Two battery packs lie side by side in the back case of a walking exoskeleton and must stay in their trays when the wearer stumbles. Each pack is 70 wide, 130 high and 38 deep, weighs 0.72 kg, and has its middle 57 mm to one side of the case's centre line. A foam pad, 46 x 52 and 4 thick when free, is glued to the middle of each pack and should be squeezed to 3. Two bosses with M4 inserts stand on the centre line, 18 mm above and below the packs' middle, and end 3 mm above the packs. Allow 35 N outward from each pack in a jolt. There is 20 mm of room above the bosses, shared with cables. 60 machines are built a year, and the packs must come out for service.

One piece can hold both packs, because the bosses stand between them. I use a flat plate of 6061, 2 mm thick, laser-cut, with no bends. It sits on the bosses, so their height sets the pads' squeeze from 4 to 3 mm, however hard the screws are turned.

The plate is 164 x 56 with 8 mm corners. That covers both pads fully, with 2 mm to spare at their outer edges and above and below. Two 4.5 mm holes take the screws.

The weakest section runs through both holes, where 47 mm of width is left. With 35 N at 57 mm, the stress is 35 x 57 x 6/(47 x 2²) = 64 MPa, well within 6061-T6. At 2 mm thick, the plate leaves most of the space above it to the cables. Two screws free both packs. It is tumbled to take off the cut edges and left bare.

The part in OpenSCAD (millimetres):

```openscad
// Battery clamp, drawn where it sits in the machine.
//
// The origin lies midway between the wearer's hips; y points to the rear, out of the case, and z up.
// The case's centre line is at x = 0, the packs' middle at z = 279, and the bosses end at y = 192.5.

$fn = 96;
eps = 0.01;

CLEAR_M4 = 4.5;
BACK_Y = 149.5;
CASE_FLOOR = BACK_Y + 2;
PACK_Y = 38;
PACK_X = 57;
PACK_Z = 279;
PACK_PAD = 3;
CLAMP_Y = CASE_FLOOR + PACK_Y + PACK_PAD;
CLAMP_SCREWS = [for (z = [-18, 18]) [0, CLAMP_Y, PACK_Z + z]];
CLAMP_T = 2;

module window(x0, x1, y0, y1, radius) {
    translate([x0 + radius, y0 + radius])
        offset(r = radius)
            square([x1 - x0 - 2 * radius, y1 - y0 - 2 * radius]);
}

// Holes along y, from each seat toward the rear.
module drill(seats, d, depth) {
    for (place = seats)
        translate(place + [0, depth + eps, 0])
            rotate([90, 0, 0])
                cylinder(d = d, h = depth + 2 * eps);
}

difference() {
    translate([0, CLAMP_Y + CLAMP_T, 0])
        rotate([90, 0, 0])
            linear_extrude(CLAMP_T)
                window(-PACK_X - 25, PACK_X + 25, PACK_Z - 28, PACK_Z + 28, 8);
    drill(CLAMP_SCREWS, CLEAR_M4, CLAMP_T);
}
```
